This part carries one wheel and joins the axle housing to the swing arm. Distances are from the module's middle.

- Housing and arm plate: 72 mm bore, in the housing from 46 to 61 mm and in the plate from there to 76 mm; eight M8 on an 88 mm circle, threaded in the housing. Oil must not leak along the bore.
- Differential bearing: 62 mm cup from 47 to 61 mm, plus a 0.5 mm shim behind it.
- Wheel seal: 50 mm track, 84 to 92 mm.
- Wheel bearings: 40 mm bore, 93 to 128 mm.
- Planet carrier: from 128 mm, centred on 40 mm; 15 ribs, 4.08 mm wide and 2.94 mm deep; 750 N·m.
- Hollow M27x1.5 screw, 12 mm long, its head seated at 135 mm, clamps carrier and bearings.
- Half shaft: 18.4 mm, passes through with oil round it.

The tyre's middle is at 134 mm. It brings 9.8 kN down, 4 kN of pull, and 1.5 kN sideways at 150 mm below the axis. 400 a year.

One hollow turned piece keeps both bearing seats on one axis. At the journal's inner shoulder the moments are 9.8 kN × 41 mm + 1.5 kN × 150 mm = 627 N·m upright and 164 N·m from the pull, together 648 N·m. With 40 mm outside and a 28 mm bore that is 136 MPa in bending. The carrier's 750 N·m adds 79 MPa of shear, which makes about 190 MPa together, comfortable for quenched and tempered 42CrMo4 as a plain section. The shoulder's inner corner is a notch, though, where a fatigue crack can start, so it has a 0.5 mm radius, small enough for the bearing's own corner. The spindle doesn't turn: at full load its bending comes and goes, 68 MPa either way of the mean, and the 79 MPa of shear reverses with the drive. At this radius the notch raises them about 3.2 and 2.1 times, to 218 and 166 MPa, which count together as 360 MPa. The steel's fatigue limit is about 400 MPa, half its tensile strength of at least 800 MPa. That leaves only a tenth, so the radius must be turned smooth. A sharp corner, with 0.2 mm from the tool's tip, would raise them about 4.5 and 2.7 times, to 480 MPa together, a fifth over the limit. The fluted end is thinner, 34 mm across the flutes' floors and 27 mm at the thread. There the 750 N·m makes 162 MPa of shear, which counts as 280 MPa, about half of the steel's yield of at least 550 MPa. This shear reverses too, though, and 280 MPa is 70 % of the fatigue limit before any notch is counted. A notch that raises it more than 1.4 times takes it over the limit, and the flutes' square inner ends and the thread may do so. A fatigue crack there is thus an open risk: before the series is made, a spindle must bear 750 N·m each way on a rig, two million times.

The 71.95 mm spigot passes through arm and housing, so it locates both, and an O-ring groove at 54 mm seals it. A 106 mm flange, 6 mm thick, takes the eight screws. Inside, behind the differential bearing's seat, a cone narrows to the 28 mm way, which leaves room for oil round the shaft.

The journal ends at 134.5 mm, 0.5 mm short of the screw's head, so the head clamps the carrier and not the spindle. Fifteen flutes, 4.2 mm wide and 3 mm deep, take the carrier's ribs. The M27x1.5 thread is cut in the same end.

CAD program (CadQuery, mm):

```python
"""Spindle."""

import cadquery as cq

EDGE = 0.5  # lead-in chamfer
RUN = 0.05  # play of the spigot in its bore
SLIP = 0.02
JOURNAL_ROUND = 0.5  # at the journal's inner shoulder, against fatigue: turned smooth, and clear of the bearing's own corner
SHIM = 0.5  # DIN 988, chosen at assembly
CLEAR = {3: 3.4, 4: 4.5, 5: 5.5, 6: 6.6, 8: 9}
ARM_Y = 61
ARM_T = 15
ARM_LOBE_R = 53
HOUSING_ROOM = 46
SPINDLE_SPIGOT_D, SPINDLE_PCD, SPINDLE_SCREWS, SPINDLE_FLANGE_T, SHAFT_WAY_D = 72, 88, 8, 6, 28
O_RING_Y = 54
O_RING_GROOVE = (68.9, 2.7)
CASE_BEARING = (35, 62, 18, 14)
HUB_BEARING = (40, 62, 15, 12)
CASE_BEARING_Y, HUB_BEARING_Y, HUB_RIB = 43, 93, 5
HUB_SEAL = (50, 65, 8)
HUB_BEARING_END = HUB_BEARING_Y + 2 * HUB_BEARING[2] + HUB_RIB
FLUTES = 15
FLUTE_W = 4.2
FLUTE_DEPTH = 3
HUB_SCREW_D = 27
HUB_SCREW_LENGTH = 12
HUB_SCREW_SEAT = 135

SPINDLE_FLANGE = (ARM_Y + ARM_T, ARM_Y + ARM_T + SPINDLE_FLANGE_T)
SPINDLE_END, SPINDLE_THREAD, FLUTE_START = HUB_SCREW_SEAT - 0.5, HUB_SCREW_SEAT - HUB_SCREW_LENGTH - 2, HUB_BEARING_END - 0.5
SPINDLE_GROOVE = (O_RING_Y - O_RING_GROOVE[1] / 2, O_RING_Y + O_RING_GROOVE[1] / 2)
SPIGOT_R, JOURNAL_R, CUP_SEAT = (SPINDLE_SPIGOT_D - RUN) / 2, (HUB_BEARING[0] - SLIP) / 2, CASE_BEARING_Y + CASE_BEARING[2] + SHIM
CUP_R, SEAL_R, SEAL_ROUND = CASE_BEARING[1] / 2, HUB_SEAL[0] / 2, 2

spindle = (
    cq.Workplane("XZ")
    # spigot with its O-ring groove
    .moveTo(CUP_R, HOUSING_ROOM + EDGE)
    .lineTo(CUP_R + EDGE, HOUSING_ROOM)
    .lineTo(SPIGOT_R - 1, HOUSING_ROOM)
    .lineTo(SPIGOT_R, HOUSING_ROOM + 1)
    .lineTo(SPIGOT_R, SPINDLE_GROOVE[0])
    .lineTo(O_RING_GROOVE[0] / 2, SPINDLE_GROOVE[0])
    .lineTo(O_RING_GROOVE[0] / 2, SPINDLE_GROOVE[1])
    .lineTo(SPIGOT_R, SPINDLE_GROOVE[1])
    .lineTo(SPIGOT_R, SPINDLE_FLANGE[0])
    # flange
    .lineTo(ARM_LOBE_R - EDGE, SPINDLE_FLANGE[0])
    .lineTo(ARM_LOBE_R, SPINDLE_FLANGE[0] + EDGE)
    .lineTo(ARM_LOBE_R, SPINDLE_FLANGE[1] - EDGE)
    .lineTo(ARM_LOBE_R - EDGE, SPINDLE_FLANGE[1])
    # seal seat and journal
    .lineTo(SEAL_R + SEAL_ROUND, SPINDLE_FLANGE[1])
    .tangentArcPoint((-SEAL_ROUND, SEAL_ROUND))
    .lineTo(SEAL_R, HUB_BEARING_Y - 1)
    .lineTo(SEAL_R - 1, HUB_BEARING_Y)
    .lineTo(JOURNAL_R + JOURNAL_ROUND, HUB_BEARING_Y)
    .tangentArcPoint((-JOURNAL_ROUND, JOURNAL_ROUND))
    .lineTo(JOURNAL_R, SPINDLE_END - EDGE)
    .lineTo(JOURNAL_R - EDGE, SPINDLE_END)
    # bore, from the hub screw down to the bearing cup
    .lineTo(HUB_SCREW_D / 2, SPINDLE_END)
    .lineTo(HUB_SCREW_D / 2, SPINDLE_THREAD)
    .lineTo(SHAFT_WAY_D / 2, SPINDLE_THREAD)
    .lineTo(SHAFT_WAY_D / 2, 90)
    .lineTo(CUP_R - 2, 73)
    .lineTo(CUP_R - 2, CUP_SEAT)
    .lineTo(CUP_R, CUP_SEAT)
    .close()
    .revolve(360, (0, 0), (0, 1))
)

flutes = (
    cq.Workplane("XY", origin=(0, 0, FLUTE_START))
    .polarArray(JOURNAL_R, 0, 360, FLUTES)
    .slot2D(2 * FLUTE_DEPTH, FLUTE_W)
    .extrude(SPINDLE_END - FLUTE_START)
)

screw_holes = (
    cq.Workplane("XY", origin=(0, 0, SPINDLE_FLANGE[0]))
    .polarArray(SPINDLE_PCD / 2, 0, 360, SPINDLE_SCREWS)
    .circle(CLEAR[8] / 2)
    .extrude(SPINDLE_FLANGE_T)
)

result = spindle.cut(flutes).cut(screw_holes)
```
